Cutters on a woodworking spindle are stacked on a ground seat and clamped by a nut. Between the spindle's collar and the lowest cutter goes a spacer.

- The seat is 35 mm g6. The collar's flat face reaches out to 53 mm diameter.
- The cutter's lower face has to stand 10 mm above the collar.
- Drive torque passes through the stack by friction alone, up to 14 N m.
- The stack runs at up to 10400 rpm, and runout at the cutter may be 0.03 mm at most.
- Users take it on and off by hand, in wood dust.
- One for each machine, 1,200 a year.

Any error in parallelism here tilts the cutter, so the two end faces matter most. The spacer is turned from hollow C45 bar, then both faces are ground parallel. Blackening protects it without adding a thick layer to the faces.

The bore is 35 mm to suit the seat, and the height is the 10 mm asked for. The outside diameter is 49 mm, which lies fully on the collar and leaves a ring 6 mm wide between the chamfers.

With friction of 0.15 at a mean radius of 21 mm, 14 N m needs 4.4 kN of clamping. Over 792 mm² that is under 6 N/mm², so the faces won't mark.

All edges have 0.5 mm chamfers. They lead the spacer on to the seat and keep burrs off the clamping faces.

The part in FreeCAD (millimetres):

```python
"""Short spacer."""

import FreeCAD as App
import Part
from FreeCAD import Vector

SEAT_D = 35
SLEEVE_D = 49
SPACER_LOW = 10


def lathe(profile):
    """A half section (r, z) turned about z."""
    points = [Vector(r, 0, z) for r, z in profile]
    face = Part.Face(Part.makePolygon(points + points[:1]))
    return face.revolve(Vector(0, 0, 0), Vector(0, 0, 1), 360)


def sleeve(bore, d, h, edge=0.5):
    a, b = bore / 2, d / 2
    return lathe([(a, 0.5), (a + 0.5, 0), (b - edge, 0), (b, edge), (b, h - edge), (b - edge, h), (a + 0.5, h), (a, h - 0.5)])


spacer = sleeve(SEAT_D, SLEEVE_D, SPACER_LOW)

result = spacer
Part.show(result)
```
